- Hinge for a small sprung rocker that holds a sealing strip down at one end of a slide's carriage.
- Datum: middle of the rocker, which is 24 mm wide.
- It sits between two lugs with inner faces at ±12.2 mm and outer faces at ±17 mm.
- Holes in rocker and lugs: 3.1 mm.
- Two springs press on the rocker with about 15 N together; it swings a few degrees.
- It must stay in place for life, yet come out by hand for a repair.
- Dry clean room, no oil.
- Two to a slide, 600 a year.

Even all fifteen newtons over two lugs would be next to nothing for a 3 mm pin, so the holes set the diameter: 3.0 in 3.1 turns freely without oil. Stainless 303 turns well and does not rust in dry air.

To stay in yet come out by hand, the pin has a groove near each end for a standard 2.3 mm E-clip. The grooves are 0.65 wide for a 0.6 clip and start at ±17.1, so the clips stand 0.1 mm off the lugs and the pin floats between them. Another 1.35 mm beyond each groove backs the clip, which makes the pin 38.2 long. Chamfers of 0.3 mm help it through the three holes.

The model, in FreeCAD:

```python
"""Pivot pin."""

import FreeCAD as App
import Part
from FreeCAD import Vector

LEAD_IN = 0.3
PIN_D = 3
CLIP_GROOVE_D = 2.3
CLIP_GROOVE_W = 0.65
PIN_END = 1.35
SIDE_PLAY = 0.2
TONGUE_X = 17
PIVOT_CLIP_X = TONGUE_X + SIDE_PLAY / 2


def pin_length(clip_x):
    return 2 * (clip_x + CLIP_GROOVE_W + PIN_END)


clip_x = PIVOT_CLIP_X
length = pin_length(clip_x)

pin = Part.makeCylinder(PIN_D / 2, length, Vector(0, 0, -length / 2))
pin = pin.makeChamfer(LEAD_IN, [e for e in pin.Edges if isinstance(e.Curve, Part.Circle)])

for z in (clip_x, -clip_x - CLIP_GROOVE_W):
    groove = Part.makeCylinder(PIN_D, CLIP_GROOVE_W, Vector(0, 0, z)).cut(
        Part.makeCylinder(CLIP_GROOVE_D / 2, CLIP_GROOVE_W, Vector(0, 0, z))
    )
    pin = pin.cut(groove)

result = pin
Part.show(result)
```
